When a turntable is at home, a magnet on it must stand over a fixed Hall sensor. We need the part that carries the magnet under the table's plate.

Origin: on the plate's underside, 98 mm from the table's axis, above the sensor; x is tangential. Sizes in mm.

- Plate: aluminium, 6.35 thick, with two M3 threads right through it at x ±12. A wafer pod stands close above, so nothing may come out at the top.
- Magnet: a disc, 6 across and 3 high.
- Sensor: 8 across, face up at z -7.65, level with the fixed deck around it. It switches at 9 mT, so the magnet should pass as near as is safe.
- Keep at least 1.5 clear of deck and sensor.

The table turns at 45°/s at most, and the part carries only the magnet. It can be seen from the side, in a clean room where surfaces are wiped with diluted isopropanol. Fifty are needed a year.

The magnet has to come down close to the deck. A block 6 mm thick puts its face 1.65 above the sensor, just outside the 1.5 to be kept clear. Fixed straight to the plate, the 3 mm magnet would be 4.65 away.

The block is milled from aluminium, which doesn't draw the field away from the sensor as steel would. It is tumbled, then anodised black.

The magnet's seat opens downward, 6.1 across and 3 deep. The disc lies flush in it, with 0.05 all round for glue. At 12 wide, the block leaves almost 3 mm of wall beside the seat.

Its length of 36 takes the two M3 screws at x ±12. They are countersunk, because ordinary heads would use up the gap over the deck. M3 x 12 screws reach 6 mm into the 6.35 plate, so they fill its thread and stay below the top.

CAD program (OpenSCAD, mm):

```openscad
// Home block.

$fn = 96;

SIDES = [-1, 1];
CLEAR = 3.4;
COUNTERSINK = 6.8;
SCREW = 3;
CUP_T = 6;
HOME_SCREW_X = 12;
HOME_BLOCK = [36, 12];
HOME_BLOCK_R = 3;
HOME_MAGNET_SEAT = [6.1, 3];  // diameter, depth
eps = 0.01;

module rounded(size, radius) {
    offset(r = radius)
        square([size[0] - 2 * radius, size[1] - 2 * radius], center = true);
}

// A hole up from a mouth at the origin
module drilled(d, depth) {
    translate([0, 0, -eps])
        cylinder(h = depth + eps, d = d);
}

// A through hole with its 90 degree countersink at the origin
module countersunk(thickness) {
    drilled(CLEAR, thickness + eps);
    translate([0, 0, -eps])
        cylinder(h = (COUNTERSINK - SCREW) / 2 + eps,
                 r1 = COUNTERSINK / 2 + eps, r2 = SCREW / 2);
}

// Origin: on the pod plate's underside. Carries the home magnet
translate([0, 0, -CUP_T])
    difference() {
        linear_extrude(CUP_T)
            rounded(HOME_BLOCK, HOME_BLOCK_R);
        drilled(HOME_MAGNET_SEAT[0], HOME_MAGNET_SEAT[1]);
        for (s = SIDES)
            translate([s * HOME_SCREW_X, 0, 0])
                countersunk(CUP_T);
    }
```
